Two coolant ports pass through a chiller's steel deck. They sweat at -20 °C and drip when tubes are pulled out. A tray round them must catch this and lead it to a hose. Origin: midway between the ports, on the deck's top; x right, y rearward, z up, mm.

- Ports: G1/2 threads, 20.96 across, at (±31, 0). Their 33 mm flanges press gaskets onto the tray at z 2.
- Clamp: a plate below with its top at z -9, drawn up by the ports' locknuts. Its legs stand at x ±62. The tray must withstand the squeeze.
- Hose: 8 bore, upright at (0, 58), upper end at z -8.
- Deck: 1.2 thick; its opening will follow the tray, with sealant under the edge.
- Room: lid to y -49, deck bracket from y 73.
- Liquid: water and glycol.
- 1,000 a year.

Drips must reach the hose before they reach the ports' holes or the deck's opening. So the floor lies 2.5 mm below the deck's top, the port seats stand 4.5 mm above that floor, and a rim 2.2 mm high lies on the deck all round. The outline is a rounded triangle: two corners surround the ports and the third holds the drain.

Injection-moulded ABS makes floor, seats and hose tail in one leakproof piece. The seats are hollow underneath, so they have 2.2 mm walls like the floor and don't sink as they cool.

Locknuts would crush a hollow seat. A sleeve round each port's hole therefore runs down to z -9 and rests on the clamp, so the squeeze has a direct way down to the clamp. The holes are 21.5 mm, which leaves the thread 0.5 mm of play.

The tail tapers from 8.8 to 8.3 mm, a tight fit in the 8 mm hose, and its bore is nowhere under 4.9 mm. The walls have draft.

The model, in build123d:

```python
"""Port tray."""

from build123d import *

WALL = 2.2
ROOT_R = 0.7
PORT_X = 31
TRAY_R, TRAY_NOSE, TRAY_RIM, TRAY_RIM_H, TRAY_SINK, TRAY_DRAIN, TRAY_TAIL = 31, 38, 5, 2.2, 2.5, 58, 18
PORT_SEAT = 2
PORT_SEAT_D = 36
PORT_HOLE = 21.5
CLAMP_DROP = 9
X, Y, Z = Vector(1, 0, 0), Vector(0, 1, 0), Vector(0, 0, 1)
CUT = Mode.SUBTRACT


def at_z(z):
    return Plane.XY.offset(z)


def pair(u, v=0):
    return [(-u, v), (u, v)]


def level(edges, z):
    return edges.filter_by(lambda edge: all(abs((edge @ t).Z - z) < 0.01 for t in (0, 0.5, 1)))


def rounded(plane, corners):
    """A polygon whose corners are (u, v) or (u, v, radius)."""
    with BuildSketch(plane) as outline:
        Polygon(*[c[:2] for c in corners], align=None)
        for u, v, radius in (c for c in corners if len(c) == 3):
            fillet(outline.vertices().sort_by_distance((u, v, 0))[0], radius)
    return outline.sketch


def lathe(profile, at=(0, 0), mode=Mode.ADD):
    """Revolves (r, z) or (r, z, radius) corners about an upright axis."""
    revolve(rounded(Plane((*at, 0), x_dir=X, z_dir=-Y), profile), Axis((*at, 0), Z), mode=mode)


def tray_outline(z, r):
    with BuildSketch(at_z(z)) as outline:
        Polygon(*pair(PORT_X), (0, TRAY_NOSE), align=None)
        offset(amount=r)
    return outline.sketch


with BuildPart() as part:
    inside, under = TRAY_R - TRAY_RIM, -TRAY_SINK - WALL
    extrude(tray_outline(0, TRAY_R), TRAY_RIM_H, taper=3)
    extrude(tray_outline(0, inside + WALL), under, taper=3)
    fillet(level(part.edges(Select.LAST), 0), ROOT_R)
    extrude(tray_outline(TRAY_RIM_H, inside), -TRAY_RIM_H - TRAY_SINK, taper=5, mode=CUT)
    fillet(part.edges().group_by(Axis.Z)[-1], 2)
    fillet(level(part.edges(), -TRAY_SINK), 2)
    for at in pair(PORT_X):  # cored seats for the bulkheads
        r, seat, draft = PORT_HOLE / 2, PORT_SEAT_D / 2, 0.4
        lathe([(0, PORT_SEAT), (seat - draft, PORT_SEAT, 1.5), (seat, -TRAY_SINK, 1.5), (seat + 2, -TRAY_SINK), (seat + 2, under), (0, under)], at)
        lathe([(0, PORT_SEAT - WALL), (seat - WALL - draft, PORT_SEAT - WALL), (seat - WALL, under), (0, under)], at, CUT)
        lathe([(0, 0), (r + WALL, 0), (r + WALL - 0.2, -CLAMP_DROP), (0, -CLAMP_DROP)], at)
        lathe([(0, PORT_SEAT), (r, PORT_SEAT), (r + 0.2, -CLAMP_DROP), (0, -CLAMP_DROP)], at, CUT)
    fillet(level(part.edges(), PORT_SEAT - WALL), ROOT_R)
    lathe([(0, -TRAY_SINK - 1), (5.3, -TRAY_SINK - 1), (5.3, under), (4.4, under, ROOT_R), (4.15, -TRAY_TAIL), (0, -TRAY_TAIL)], (0, TRAY_DRAIN))  # hose tail
    lathe([(0, -TRAY_SINK), (3.7, -TRAY_SINK), (2.7, -TRAY_SINK - 1), (2.45, -TRAY_TAIL), (0, -TRAY_TAIL)], (0, TRAY_DRAIN), CUT)

result = part.part
```
